A sweeping roller hangs between two swinging arms, and only one arm is lifted by an actuator. Please design the shaft that they swing on, which must also make the other arm follow.

Measure from the middle of the shaft. Two plain bushes of 16 mm bore, in the frame, reach from 175 to 187 mm on either side. Between each bush and its arm a shim ring sits on the shaft, nominally 1 mm thick, and leaves 0.5 mm of play. The arms' inner faces belong at 188.5 mm; each arm is 13 mm thick, with a 14 mm bore and a 6 mm cross pin at 195 mm that is tight in the arm. The arms must come off again for service.

Normal lifting sends about 4 N m from one arm to the other. If the far arm jams, the actuator can put in 34 N m at its peak force. The roller's axis is 130 mm from the shaft. Motion is a slow swing of 23 degrees, in dust. We need 200 a year.

Torsion and a good running surface are what matter here. Bright C45 bar of 16 mm, drawn to h9, already fits the bushes, so its middle stays as it comes and only the ends are turned, in a collet.

Each end steps down to 13.98 mm for the arm's bore. The shoulders, 377 mm apart, set where the arms sit. The ends finish flush with the arms at 403 mm overall, with 0.8 mm chamfers to lead them in. A 6 mm hole through each end, drilled and reamed in a jig so that both line up and the pin has no play to add to the lag, takes the pin that carries the torque and can be drawn out.

A jammed arm twists the solid part of the 14 mm ends to 63 MPa. Where the pin's hole crosses them, about 343 mm³ of section modulus is left, and the stress is 34,000 / 343 = 99 MPa; drawn C45 yields in shear at over 200 MPa. The jam also loads each shear face of a pin with 34,000 / 14 = 2.4 kN, or 86 MPa. In normal lifting the far end of the roller lags by about 0.4 mm. The shaft is blackened against rust, which adds almost nothing to its size.

The part in CadQuery (millimetres):

```python
"""Cross shaft."""

import cadquery as cq

ARM_X = 188.5
ARM_T = 13
ARM_OUT = ARM_X + ARM_T
CROSS_D = 16
CROSS_END_D = 14
CROSS_PIN = 6


def shaft(d, end_d, left, right):
    """A bar along z that runs in the bushes, with a thinner seat for an arm at each end."""
    r = end_d / 2
    return (
        cq.Workplane("XZ")
        .polyline([
            (0, right), (r - 0.8, right), (r, right + 0.8), (r, -ARM_X), (d / 2, -ARM_X),
            (d / 2, ARM_X), (r, ARM_X), (r, left - 0.8), (r - 0.8, left), (0, left),
        ])
        .close()
        .revolve(360, (0, 0), (0, 1))
    )


pins = (
    cq.Workplane("YZ")
    .pushPoints([(0, ARM_X + ARM_T / 2), (0, -ARM_X - ARM_T / 2)])
    .circle(CROSS_PIN / 2)
    .extrude(CROSS_D, both=True)
)

result = shaft(CROSS_D, CROSS_END_D - 0.02, ARM_OUT, -ARM_OUT).cut(pins)
```
